The upper yoke of a 315 kVA three-phase transformer core joins three limbs at 244 mm centres, carries the flux of 7.8 V a turn at 50 Hz with low loss, and must come off and go back on whenever coils are changed. The limbs are piled in packets 115, 105, 95, 85, 75 and 60 mm wide, which reach 110, 155, 175, 190, 200 and 215 mm deep; the outer limbs end in 45° mitres and the centre limb in a 90° point at the yoke's mid-height, and all joints shift sideways through six positions, 3 mm apart. Clamps press it front and rear, their rods pass 320 mm either side of its middle, and a 20 x 0.3 mm earth strip enters 40 mm from above, 223 mm right of the middle and 12.5 mm inside the rear face; 500 a year, for mineral oil at -25 to 105 °C.

Each outer limb's whole flux turns through the yoke, so it repeats the limbs' six packets. They give 211 cm² of net steel, and 7.8 / (4.44 x 50 x 0.0211) = 1.67 T, below the 2.0 T at which grain-oriented steel saturates. Sheet 0.23 mm thick keeps eddy loss down; 0.30 mm would have (0.30 / 0.23)² = 1.7 times as much.

The ends are cut at 45° and the middle has a 90° V-notch, so flux crosses from grain to grain at the joint. Two sheets go to each of the six positions, drawn as 1.25 mm books. The long edge of the widest sheets is 603 mm, or 618 mm over the shifted tips.

There are no bolt holes: a 16 mm hole would take 34 of the 222 cm² gross. Strip is slit, notched and sheared, all in straight cuts. The edges stay unglued so that the yoke can be unlaced. The 0.3 mm slot is only where sheets part round the earth strip.

The model, in build123d:

```python
"""Top yoke."""

from build123d import *

PACKETS = [(115, 110), (105, 155), (95, 175), (85, 190), (75, 200), (60, 215)]  # sheet width, depth over the packets
CORE_D = PACKETS[-1][1]
PITCH = 244
LAP_STEPS = 6
LAP_SHIFT = 3
BOOK = 1.25  # each step is drawn as a book of this thickness
EARTH_X = 223
FOIL_W = 20
FOIL_T = 0.3
FOIL_IN = 40
LAPS = [(step - (LAP_STEPS - 1) / 2) * LAP_SHIFT for step in range(LAP_STEPS)]
FOIL_Y, FOIL_Z = PACKETS[-3][1] / 2, PACKETS[-2][0] / 2  # where it enters the yoke, behind the two outer packets
HANGING = (Align.CENTER, Align.CENTER, Align.MAX)


def stack(outline):
    """Books of sheets piled along y; outline(half width, shift) gives a sheet's corners."""
    with BuildPart() as pile:
        for book in range(round(CORE_D / BOOK)):
            start = book * BOOK - CORE_D / 2
            width = next(w for w, depth in PACKETS if abs(2 * start + BOOK) < depth)
            with BuildSketch(Plane.XZ.offset(start)):
                Polygon(*outline(width / 2, LAPS[book % LAP_STEPS]), align=None)
        extrude(amount=BOOK)
    return pile.part


def make_bottom_yoke():
    """Mitred at both ends, with the V-notch toward -z."""
    return stack(lambda h, s: [(s + h - PITCH, -h), (s - h, -h), (s, 0), (s + h, -h), (s - h + PITCH, -h), (s + h + PITCH, h), (s - h - PITCH, h)])


with BuildPart() as yoke:
    add(make_bottom_yoke())
    with Locations((EARTH_X, FOIL_Y + FOIL_T / 2, FOIL_Z)):  # nothing is cut here, the sheets part round the earth strip
        Box(FOIL_W + 1, FOIL_T, FOIL_IN + 1, align=HANGING, mode=Mode.SUBTRACT)

result = yoke.part
```
